- Rear half of a toy robot's head. It hangs from a hinged flap and carries the face.
- Datum: the centre of a boss on the flap, at the flap's surface; x across, y away from the hinge, z toward the face, in mm.
- The boss is 5 across and 6 high, with a pilot for a 2.3 mm screw.
- A key on the flap, 1.4 wide and 1.4 high, runs from y = -5 to -2.
- The face joins at z = 10.5. Its outline there is 22 wide, from y = -13.4 to 10.8, with a neck 12.4 wide reaching to y = -21.6. Its ears and crest stand out past that outline, to 25.2 wide and y = 12.6.
- Its two 2 mm pegs, 2.6 long, enter at (±6, -6.5).
- The head folds into an opening 30 wide.
- Children will twist and pull it. 100,000 a year.

One screw has to hold the head against twisting, so the skull takes its hold from three features. A 5.15 mm socket drops over the flap's boss, a 1.7 mm slot fits the key, and a 1.6 mm floor is clamped between the boss and the screw's head. The screw is driven from the open front, and the face then covers it.

The rest is a black ABS shell with walls of about 1.5 mm. It is widest at the joint with the face and shrinks to six tenths at the flap. It therefore opens straight out of a two-plate tool, neck included. At 22 mm it passes the 30 mm opening easily, and the face's ears, 25.2 mm across, clear it by 2.4 mm a side.

Two posts, 4.4 mm at the root, take the face's pegs in holes 3 mm deep. The holes are 0.1 mm over size for cement, as a child must not be able to pull the face off.

CAD program (build123d, mm):

```python
"""Skull. The origin is on the flap's hinge axis; the brief's datum lies at (0, 26, -3.5)."""

import math
from build123d import *

WALL = 1.6
DRAFT = 1
CEMENT = 0.1  # added to the holes for the face's pegs, which are cemented so that a child can't pull the face off
CLEAR = 2.6
BOSS = 5
PIN = 2


def spot(axis, p, q, level):
    if isinstance(axis, Plane):
        return axis.from_local_coords((p, q, level))
    return Vector({"X": (level, p, q), "Y": (p, level, q), "Z": (p, q, level)}[axis])


def rect(p0, p1, q0, q1, r=0):
    return [(p0, q0, r), (p1, q0, r), (p1, q1, r), (p0, q1, r)]


def whole(half):
    """A symmetric sketch from its right half."""
    return [*half, *((-c[0], *c[1:]) for c in reversed(half) if c[0])]


def pairs(places):
    return [(side * p[0], *p[1:]) for p in places for side in (1, -1)]


def corners(sketch):
    """Each corner with its radius, the ways to its neighbours, and half the angle between them."""
    for k, c in enumerate(sketch):
        at = Vector(c[0], c[1])
        back, on = ((Vector(n[0], n[1]) - at).normalized() for n in (sketch[k - 1], sketch[(k + 1) % len(sketch)]))
        yield at, c[2] if len(c) > 2 else 0, back, on, math.acos(max(-1, min(1, back.dot(on)))) / 2


def inset(sketch, by):
    turn = math.copysign(1, sum(a[0] * b[1] - a[1] * b[0] for a, b in zip(sketch, [*sketch[1:], sketch[0]])))
    moved = []
    for at, r, back, on, half in corners(sketch):
        inward = (Vector(-on.Y, on.X) + Vector(back.Y, -back.X)).normalized() * turn
        at += inward * (by / math.sin(half))
        moved.append((at.X, at.Y, r and max(r - by * math.copysign(1, inward.dot(back + on)), 0.2)))
    return moved


def outline(axis, sketch, level):
    runs = []
    for at, r, back, on, half in corners(sketch):
        reach, rise = r / math.tan(half), r / math.sin(half) - r
        run = [at + back * reach, at + (back + on).normalized() * rise, at + on * reach] if r else [at]
        runs.append([spot(axis, v.X, v.Y, level) for v in run])
    edges = []
    for run, following in zip(runs, [*runs[1:], runs[0]]):
        if len(run) > 1:
            edges.append(Edge.make_three_point_arc(*run))
        edges.append(Edge.make_line(run[-1], following[0]))
    return Wire(edges)


def prism(axis, sketch, a, b, draft=DRAFT):
    if not draft:
        return Solid.extrude(Face(outline(axis, sketch, a)), spot(axis, 0, 0, b) - spot(axis, 0, 0, a))
    return Solid.make_loft([outline(axis, sketch, a), outline(axis, inset(sketch, abs(b - a) * math.tan(math.radians(draft))), b)], ruled=True)


def cone(axis, at, d, a, b, draft=DRAFT):
    start, high = spot(axis, at[0], at[1], a), abs(b - a)
    plane = Plane(start, z_dir=spot(axis, at[0], at[1], b) - start)
    if not draft:
        return Solid.make_cylinder(d / 2, high, plane)
    return Solid.make_cone(d / 2, d / 2 - high * math.tan(math.radians(draft)), high, plane)


def skin(axis, sections, ruled=False):
    """A loft through (level, sketch) sections."""
    return Solid.make_loft([outline(axis, sketch, level) for level, sketch in sections], ruled)


def common(a, *others):
    for b in others:
        a = Compound((a & b).solids())
    return a


def feature(solids, twin=False, mode=Mode.ADD):
    solids = [s for shape in (solids if isinstance(solids, list) else [solids]) for s in shape.solids()]
    add(solids + ([s.mirror(Plane.YZ) for s in solids] if twin else []), mode=mode)


def cut(solids, twin=False):
    feature(solids, twin, Mode.SUBTRACT)


def pad(axis, sketch, a, b, draft=DRAFT, twin=False):
    feature(prism(axis, sketch, a, b, draft), twin)


def pocket(axis, sketch, a, b, draft=DRAFT, twin=False):
    cut(prism(axis, sketch, a, b, draft), twin)


def bosses(axis, places, d, a, b, draft=DRAFT):
    """Round bosses from their root a to their tip b, where they are d across."""
    feature([cone(axis, at, d + 2 * abs(b - a) * math.tan(math.radians(draft)), a, b, draft) for at in places])


def holes(axis, places, d, a, b, draft=0, lead=0):
    """Cored holes from their mouth a, with a lead-in chamfer, to b, where they are d across."""
    mouth = d + 2 * abs(b - a) * math.tan(math.radians(draft))
    tools = [cone(axis, at, mouth, a, b, draft) for at in places]
    if lead:
        tools += [cone(axis, at, mouth + 2 * lead, a, a + math.copysign(min(lead + 0.2, mouth / 2), b - a), 45) for at in places]
    cut(tools)


def scaled(sketch, about, by):
    return [(about[0] + (c[0] - about[0]) * by, about[1] + (c[1] - about[1]) * by, *(r * by for r in c[2:])) for c in sketch]


FLAP_Z = (-5.5, -3.5)
HEAD = whole([(5.6, 12.6, 2), (9.2, 15, 4), (11, 19.5, 8), (11, 28, 8), (8, 34, 8), (4, 36.8, 4)])
HEAD_MIDDLE, HEAD_SPLIT, HEAD_SCREW, HEAD_SEAT, HEAD_PEGS = (0, 24), 7, (0, 26), 2.5, pairs([(6, 19.5)])
NECK, NECK_ROOM = rect(-6.2, 6.2, 4.4, 16), rect(-4.7, 4.7, 5.9, 19)


def head_half(levels, w=0):
    way = math.copysign(1, levels[-1][0] - HEAD_SPLIT)
    return skin("Z", [(z - way * w * (1 - by) / (1 - levels[-1][1]), scaled(HEAD, HEAD_MIDDLE, by - w / 12)) for z, by in levels])


levels = [(HEAD_SPLIT, 1), (2.5, 0.94), (-1, 0.8), (FLAP_Z[1] + 0.1, 0.6)]
with BuildPart() as skull:
    feature([head_half(levels), prism("Z", NECK, HEAD_SPLIT, 1.5, 15)])
    cut([head_half(levels, 1.5), prism("Z", NECK_ROOM, HEAD_SPLIT, 3, 15)])
    bosses("Z", [HEAD_SCREW], 8.2, -2.4, HEAD_SEAT + WALL)
    pad("Z", rect(-2.1, 2.1, HEAD_SCREW[1] - 6.4, HEAD_SCREW[1] - 2), -2.4, FLAP_Z[1] + 2.9)  # over the key's slot
    holes("Z", [HEAD_SCREW], BOSS + 0.15, FLAP_Z[1], HEAD_SEAT, DRAFT)
    holes("Z", [HEAD_SCREW], CLEAR, HEAD_SEAT, HEAD_SEAT + WALL)
    pocket("Z", rect(-0.85, 0.85, HEAD_SCREW[1] - 5.2, HEAD_SCREW[1] - 2), FLAP_Z[1], FLAP_Z[1] + 1.5)
    feature([common(cone("Z", at, 4.4, -3, HEAD_SPLIT), head_half(levels, 0.7)) for at in HEAD_PEGS])
    holes("Z", HEAD_PEGS, PIN + CEMENT, HEAD_SPLIT, HEAD_SPLIT - 3, lead=0.3)

result = skull.part
```
